- Job: connects the welded base of a 10.4 t moulding machine to its levelling feet; ten feet carry it.
- Load: about 10 kN each on average. Allow 20 kN, since the floor is never even.
- Below: a bought levelling foot with an upright M24 stud. The stud reaches 185 mm above the underside of the base and is turned by a 16 mm end on top of it.
- Beside: the edge of a base flange, 40 mm high at six places and 20 mm at four. Its underside is the datum, 85 mm above the floor. The part joins this edge permanently.
- The stud's axis stands 25 mm outside the flange edge.
- Indoors, with some oil and water on the floor.
- 1500 a year.

The lug has to turn a flange edge into a thread for the stud. I make it from S235, which welds well to the base: a block 50 mm square and 130 mm high, milled from bar. Half its width puts the stud 25 mm from the flange edge.

The M24 thread works over the lowest 50 mm, about 16 turns, which is ample for 20 kN. Above it, the hole opens to 25 mm for the remaining 80 mm. The stud passes freely there, with 0.5 mm of air all round, so the lug still limits its tilt without a long tapping job. The stud's end stays free above the lug.

The upright corners have a 10 mm radius. Against the flat flange edge, they leave a groove on each side for the weld. The offset load gives 20 kN × 25 mm = 500 Nm at the weld. The weld doesn't reach the narrow root of a groove, so I count 6 mm of its 10 mm width. The two grooves then have a section modulus of 2 × 6 × 40² / 6 = 3200 mm³ at the 40 mm flange, which gives 156 MPa. At the four places with the 20 mm flange, it is only 800 mm³, which gives 625 MPa. S235 yields at 235 MPa, so the grooves alone don't hold there.

So the lug has a 5 mm bevel along its bottom edge, for a weld across the flange edge that ends flush with the underside. The bevel runs all round, so any side of the lug can meet the flange. At those four places, a fillet weld with a 5 mm throat also runs across the top of the flange. Between the round corners, these two welds are 30 mm long. They lie 17.5 mm apart and take the 500 Nm at 500 000 / (17.5 × 5 × 30) = 190 MPa, while the grooves carry the 20 kN at 83 MPa in shear. Both stay below yield.

The model, in CadQuery:

```python
"""Foot lug."""

import cadquery as cq

LUG, LUG_H = 50, 130
BEVEL = 5  # for the weld along the flange's lower edge
THREAD = 24
BORE, BORE_Z = 25, 50
TIP = 0.6  # the drill tip's height per radius

lug = (
    cq.Workplane("XY")
    .box(LUG, LUG, LUG_H, centered=(True, True, False))
    .edges("|Z")
    .fillet(10)
    .faces("<Z")
    .edges()
    .chamfer(BEVEL)  # all round, so that any side can meet the flange
)

# the thread from below runs into the bore from above, through its drill tip
bore = (
    cq.Workplane("XZ")
    .polyline(
        [
            (0, 0),
            (THREAD / 2, 0),
            (THREAD / 2, BORE_Z - TIP * (BORE - THREAD) / 2),
            (BORE / 2, BORE_Z),
            (BORE / 2, LUG_H),
            (0, LUG_H),
        ]
    )
    .close()
    .revolve(360, (0, 0, 0), (0, 1, 0))
)

result = lug.cut(bore)
```
